A ball screw's fixed bearings sit in a housing that is open at both ends. This part closes either end and clamps the bearings' outer rings; 120 are used a year.

- Housing: 45 mm long, 86 mm wide, bore 47 mm, with four M5 threads on a 64 mm circle at each end.
- Bearings: two, each 47 mm outside and 14 mm wide. Only the outer ring may be touched; its face starts at 38.4 mm diameter.
- A 25 mm screw turns through one cover and a 28 mm spacer through the other.
- The cover on the carriage's side also carries a buffer with a 16 x 36 mm base, its long side square to the radius. The buffer's middle is 33 mm from the axis, with two M4 screws 18 mm apart.
- The buffer can press toward the housing with 5 kN.
- Both ends must take the same part.

The clamping must act on the rings, whatever the tolerances. Each cover has a spigot 9 mm long for the 47 mm bore. Two spigots and the bearings make 9 + 28 + 9 = 46 mm in a 45 mm housing, so the second cover stands 1 mm off the face and its screws always load the rings.

The spigot is relieved to 39 mm inside and presses only on the outer ring. The 29 mm through bore leaves 0.5 mm around the spacer.

The flange is 80 mm in diameter and 12 mm thick, enough to sink the M5 heads by 6 mm and to give the M4 buffer screws a full thread. The buffer starts 25 mm from the axis, outside the bore's 23.5 mm radius, so its 5 kN passes straight into the housing.

It is turned from 6061-T6 and then drilled, with four small tommy holes in the rim.

CAD program (build123d, mm):

```python
"""Bearing cover."""

import math
from collections import namedtuple
from build123d import *

LEAD_IN, PILOT_PLAY = 0.5, 0.04
FIXED_BEARING = (20, 47, 14)  # 7204
COVER_D, COVER_T, COVER_SPIGOT, COVER_BORE, COVER_RELIEF_D, COVER_PCD = 80, 12, 9, 29, 39, 64  # the outer cover stands 1 off the housing and clamps the rings
TOMMY_D, TOMMY_DEPTH = 2.5, 4
BUFFER_Y = 33
BUFFER_HOLES = 18
Metric = namedtuple("Metric", "pitch clear head key counterbore")
M = {3: Metric(0.5, 3.4, 5.5, 2.5, 6.5), 4: Metric(0.7, 4.5, 7, 3, 8), 5: Metric(0.8, 5.5, 8.5, 4, 10), 6: Metric(1, 6.6, 10, 5, 11), 8: Metric(1.25, 9, 13, 6, 14)}
COUNTERSINK_D = 13.4
DRILL_POINT = 0.3
Holes = namedtuple("Holes", "kind size face points depth through sink", defaults=(True, 0))
WAYS = {"+X": (1, 0, 0), "-X": (-1, 0, 0), "+Y": (0, 1, 0), "-Y": (0, -1, 0), "+Z": (0, 0, 1), "-Z": (0, 0, -1)}


def pairs(*spots):
    return [(x, side * y) for x, y in spots for side in (-1, 1)]


def ring(pcd, angles=(45, 135, 225, 315)):
    return [(pcd / 2 * math.cos(math.radians(a)), pcd / 2 * math.sin(math.radians(a))) for a in angles]


def row(count, pitch, x=0):
    return [(x + (k - (count - 1) / 2) * pitch, 0) for k in range(count)]


def level(spots, z, x=0, y=0):
    return [(x + u, y + v, z) for u, v in spots]


BUFFER_SCREWS = pairs((0, BUFFER_HOLES / 2))
SINK_M5 = 6
COVER_HOLES = [Holes("clear", 5, "-Z", level(ring(COVER_PCD), 0), COVER_T, sink=SINK_M5), Holes("tap", 4, "-Z", level(BUFFER_SCREWS, 0, BUFFER_Y), COVER_T)]
TOMMY_HOLES = [Holes("drill", TOMMY_D, face, level([spot], COVER_T / 2), TOMMY_DEPTH, False) for face, spot in zip(("-X", "+X", "-Y", "+Y"), row(2, COVER_D) + pairs((0, COVER_D / 2)))]


def rim(d):
    return [(d / 2 - LEAD_IN, 0), (d / 2, LEAD_IN), (d / 2, COVER_T)]


def pilot(bore, root, tip):
    """A spigot for that bore, from its shoulder to its lead-in."""
    r = (bore - PILOT_PLAY) / 2
    return [(r, root), (r, tip - math.copysign(LEAD_IN, tip - root)), (r - LEAD_IN, tip)]


def seat_bore(d, mouth, floor):
    return [(d / 2 + LEAD_IN, mouth), (d / 2, mouth - LEAD_IN), (d / 2, floor)]


COVER_RIM, COVER_PILOT = rim(COVER_D), pilot(FIXED_BEARING[1], COVER_T, COVER_T + COVER_SPIGOT)
COVER_INSIDE = seat_bore(COVER_RELIEF_D, COVER_T + COVER_SPIGOT, COVER_T) + [(COVER_BORE / 2, COVER_T), (COVER_BORE / 2, 0)]


def rounded(corners):
    """For each corner of an outline: where its arc starts and ends, and its radius, which is negative where the outline turns right."""
    for before, (x, y, *r), after in zip(corners[-1:] + corners[:-1], corners, corners[1:] + corners[:1]):
        a, b = math.atan2(y - before[1], x - before[0]), math.atan2(after[1] - y, after[0] - x)
        turn, r = math.remainder(b - a, math.tau), r[0] if r else 0
        cut = r * math.tan(abs(turn) / 2)
        yield (x - cut * math.cos(a), y - cut * math.sin(a)), (x + cut * math.cos(b), y + cut * math.sin(b)), math.copysign(r, turn)


HANGING = (Align.CENTER, Align.CENTER, Align.MAX)


def sketch(corners, plane=Plane.XY):
    arcs = list(rounded(corners))
    with BuildSketch(plane) as drawn:
        with BuildLine():
            for (start, end, r), (following, _, _) in zip(arcs, arcs[1:] + arcs[:1]):
                if r:
                    RadiusArc(start, end, -r)
                if math.dist(end, following) > 1e-6:
                    Line(end, following)
        make_face()
    return drawn.sketch


def half_section(corners):
    """(radius, z) corners, to revolve about Z."""
    return sketch(corners, Plane.YZ)


def drill(patterns):
    for kind, size, face, points, depth, through, sink in patterns:
        with Locations(*[Plane(point, z_dir=WAYS[face]).location for point in points]):
            if kind == "countersink":
                CounterSinkHole(M[size].clear / 2, COUNTERSINK_D / 2, depth, 90)
            elif sink:
                CounterBoreHole(M[size].clear / 2, M[size].counterbore / 2, sink, depth)
            else:
                Hole((M[size].clear if kind == "clear" else size) / 2, depth)
            if kind == "bore":
                Cone(size / 2, size / 2 + LEAD_IN, LEAD_IN, align=HANGING, mode=Mode.SUBTRACT)
            if kind in ("drill", "tap", "ream") and not through:
                d, deep = (size, depth) if kind == "drill" else pilot_hole(kind, size, depth)
                Hole(d / 2, deep)
                with Locations((0, 0, -deep)):
                    Cone(0, d / 2, DRILL_POINT * d, align=HANGING, mode=Mode.SUBTRACT)


def pilot_hole(kind, size, depth):
    """Diameter and depth of the drilled hole under a blind thread or dowel seat."""
    return (round(size - M[size].pitch + 0.01, 1), depth + 3 * M[size].pitch) if kind == "tap" else (size - 0.2, depth + 2)


with BuildPart() as cover:
    revolve(half_section(COVER_RIM + COVER_PILOT + COVER_INSIDE), Axis.Z)
    drill(COVER_HOLES + TOMMY_HOLES)

result = cover.part
```
